- Fastens a coping saw's wooden handle to the swivelling blade holder, and lets the user screw the handle tight by hand.
- Datum: the seat inside the handle's metal collar. "Forward" is toward the blade.
- Collar: 8.5 mm bore, from the datum to 6.7 forward. The stud must pull it forward.
- Sleeve: 8.5 mm mouth, from 6.7 to 13 forward, which has to centre the handle.
- Blade holder: M6 x 1 tail, whose end moves between 0.5 and 4.5 forward.
- Handle: wood, 122 mm long behind the collar, its neck 15.8 across. It may be bored.
- Loads: 2,150 N of pull on the thread, 3 N m of twist, 2.5 N m of bending from side pushes.
- Unheated workshops. 1,000 a year.

One turned piece serves as nut, pilot and anchor, so there is no joint between them to loosen. Its front part is 8.46 mm across and 12.7 long: it passes through the collar and stands 6 mm in the sleeve's mouth. The M6 thread inside is 14 mm deep, so the holder's tail has 8 to 12 mm of engagement and never reaches the end of the thread. Around the thread 28 mm² of metal remains, and 2,150 N gives 77 MPa, an easy load for 7075-T6.

Behind the datum the stud widens to a tang 9.8 mm across. The step is the shoulder that pulls the collar forward.

The tang is 45 mm long and goes into a 10 mm hole, which leaves 2.9 mm of wood at the neck and 0.1 mm a side for epoxy. Over its surface, 3 N m makes a shear stress of only 0.4 MPa. Three grooves, 2 mm wide and 0.5 deep, key the epoxy against pulling out. A straight knurl from 4 to 20 mm behind the datum, 9.8 mm across its crests, keys it against turning: if the epoxy lets go of the smooth metal, the handle still can't spin on the stud. Over those 16 mm alone, 3 N m shears the epoxy around the crests at 1.2 MPa, which it bears easily. The knurl has 30 teeth, 0.4 mm deep. Without them only the epoxy's grip on bare metal would take the twist, since the ring grooves resist nothing but a pull.

CAD program (CadQuery, mm):

```python
"""Handle stud. The handle's nut, pilot and tang in one; along z from the shoulder that bears in the collar.

z = 0 is the brief's datum, and z runs back into the handle: forward is -z.
"""

from math import radians, tan
import cadquery as cq

FIT = 0.04
BREAK, LEAD_IN = 0.3, 0.7  # chamfers on the pilot's front edge and on the tang's end
PILOT_D = 8.5
PILOT_L = 6
DRILL_POINT = 118
HOLDER_D = 6
HOLDER_PITCH = 1
NECK_L = 2.2
HEX_L = 3
RING_L = 8
SOCKET_L = 6.5
TANG_D = 10
TANG_L = 45
TANG_KNURL = (4, 20)  # from and to
KNURL_TEETH, KNURL_DEPTH = 30, 0.4
GLUE_GAP = 0.2
TAP_L, TAP_DRILL_L = 14, 17  # M6 in the stud
GLUE_GROOVES, GLUE_GROOVE_W, GLUE_GROOVE_DEPTH = (38, 31, 24), 2, 0.5
RING_Z = NECK_L + HEX_L
KNOB_L = RING_Z + RING_L
SOCKET_Z = KNOB_L - SOCKET_L
STUD_L = PILOT_L + SOCKET_Z
CONE = 1 / tan(radians(DRILL_POINT / 2))


def turned(*points):
    """A profile of (radius, z), revolved about z."""
    return cq.Workplane("XZ").polyline(points).close().revolve(360, (0, 0, 0), (0, 1, 0))


pilot, tang, core = (PILOT_D - FIT) / 2, (TANG_D - GLUE_GAP) / 2, (HOLDER_D - HOLDER_PITCH) / 2
tapped, drilled = TAP_L - STUD_L, TAP_DRILL_L - STUD_L
stud = turned(
    (HOLDER_D / 2, -STUD_L), (pilot - BREAK, -STUD_L), (pilot, BREAK - STUD_L), (pilot, 0),
    (tang, 0), (tang, TANG_L - LEAD_IN), (tang - LEAD_IN, TANG_L), (0, TANG_L),
    (0, drilled + core * CONE), (core, drilled), (core, tapped), (HOLDER_D / 2, tapped),
)
grooves = (  # grooves key the epoxy
    cq.Workplane("XZ")
    .pushPoints([(tang, z) for z in GLUE_GROOVES])
    .rect(2 * GLUE_GROOVE_DEPTH, GLUE_GROOVE_W)
    .revolve(360, (0, 0, 0), (0, 1, 0))
)

knurl = (  # straight; it keys the tang against turning
    cq.Workplane("XY", origin=(0, 0, TANG_KNURL[0]))
    .polarArray(tang, 0, 360, KNURL_TEETH)
    .polygon(4, 2 * KNURL_DEPTH)
    .extrude(TANG_KNURL[1] - TANG_KNURL[0])
)

result = stud.cut(grooves).cut(knurl)
```
